A control cabinet stands in grinding dust. Two doors close its front opening, which is 654 mm wide and 367 mm high. Design one that serves on either side.

Measure x from the opening's hinge-side edge, z from mid-height and depth from the front wall's outer surface.

- Hinge pins stand on x = 0, 5 mm in front of the wall, with hinge centres at z = ±125. Each leaf takes two M4 screws at x = 13, 20 mm apart. The door must open through 180 degrees.
- A quarter-turn lock sits at x = 287, z = 0. Its barrel is 22 mm in diameter with two flats, for a cut-out of 22.5 mm by 20.1 mm across the flats.
- Foam 10 mm wide runs round the opening and down its middle at x = 327. Its face lies 13 mm deep and should be pressed in by 2 mm.
- The cabinet holds 230 V. An earth lead with an M6 lug reaches the inside of each door at x = 60, at z = -165 on the left door and z = 165 on the right one.
- Number needed: 80 a year.

The foam lies 13 mm deep and wants 2 mm of squeeze, so the door needs an edge 15 mm deep all round. Folding 1.5 mm DC01 sheet into a shallow pan gives that edge and stiffens the door.

The front is 324 x 363 mm. That leaves 2 mm to the opening on three sides and 2 mm between the two doors. The folded edges then land on the foam at the sides and on the middle strip. Edges that stop 4 mm short of each corner, with the front notched there too, are easier to fold, but leave a slot about 3.5 mm wide and 13 mm deep, through which dust gets past the foam. So the blank is cut for the edges to meet within 0.5 mm at the corners, which are then welded shut and ground flush.

Hinge holes are 5.4 mm for M4 clinch nuts, since 1.5 mm sheet is too thin to tap. The lock's hole has flats at 20.1 mm, which keep the barrel from turning.

Hinges and lock lie evenly about mid-height. Turned end for end, the same door fits the other side, so one blank serves all 80. Powder coat protects it, but can also insulate the door from its hinges, so they can't be trusted to earth it. An M6 x 12 stud for the earth lead is welded on inside at x = 60, z = -165 before coating, with its thread and a ring round its foot kept bare. Turning the door brings the stud to z = 165, where the other lead ends.

The model, in FreeCAD:

```python
"""Door. x runs from the hinge line toward the lock."""

import FreeCAD as App
import Part
from FreeCAD import Vector

BACK = Vector(0, 1, 0)
CLINCH_HOLE = 5.4  # for M4 clinch nuts
SKIN = 1.5  # thickness of the sheet
EDGE_BREAK = 0.3  # cut by hand on open edges of pieces that are too large to tumble


def row(count, pitch, middle=0):
    """Evenly spaced places about a middle."""
    return [middle + (k - (count - 1) / 2) * pitch for k in range(count)]


PANEL_HOLE = 22.5
LOCK_FLATS = 20.1
DOORWAY_W, DOORWAY_ZS, DOOR_GAP, DOOR_D = 654, (29, 396), 2, 15
DOOR_W = DOORWAY_W / 2 - 1.5 * DOOR_GAP
DOOR_H = DOORWAY_ZS[1] - DOORWAY_ZS[0] - 2 * DOOR_GAP
HINGE_ZS = row(2, 250)
HINGE_SCREW_X = 13
HINGE_SCREW_ZS = row(2, 20)
LOCK_X = 40
DOOR_EARTH, STUD_L = (60, SKIN, -165), 12  # M6 weld stud for the earth lead


def pins(diameter, points, way, length):
    return [Part.makeCylinder(diameter / 2, length, Vector(*p), way) for p in points]


HINGE_SCREWS = [z + dz for z in HINGE_ZS for dz in HINGE_SCREW_ZS]

x0, x1, half = DOOR_GAP, DOOR_GAP + DOOR_W, DOOR_H / 2


def pan_block(inset):
    """A solid block that lies this far inside the door's outer faces; its front edges are rounded like the bends."""
    left, right, end = x0 + inset, x1 - inset, half - inset
    block = Part.makeBox(right - left, DOOR_D - inset, 2 * end, Vector(left, inset, -end))
    front = [e for e in block.Edges if e.CenterOfMass.y < inset + 0.001]
    return block.makeFillet(2 * SKIN - inset, front)


part = pan_block(0).cut(pan_block(SKIN))  # leaves a folded pan, its corners welded shut and ground flush
rim = [e for e in part.Edges if e.CenterOfMass.y > DOOR_D - 0.001]
part = part.makeChamfer(EDGE_BREAK, rim)
part = part.fuse(pins(6, [DOOR_EARTH], BACK, STUD_L)[0]).removeSplitter()

clinch_holes = pins(CLINCH_HOLE, [(HINGE_SCREW_X, 0, z) for z in HINGE_SCREWS], BACK, SKIN)

lock_x = DOORWAY_W / 2 - LOCK_X
lock_hole = Part.makeCylinder(PANEL_HOLE / 2, SKIN, Vector(lock_x, 0, 0), BACK)
lock_hole = lock_hole.common(
    Part.makeBox(LOCK_FLATS, SKIN, 2 * PANEL_HOLE, Vector(lock_x - LOCK_FLATS / 2, 0, -PANEL_HOLE))
)

result = part.cut(clinch_holes + [lock_hole])
Part.show(result)
```
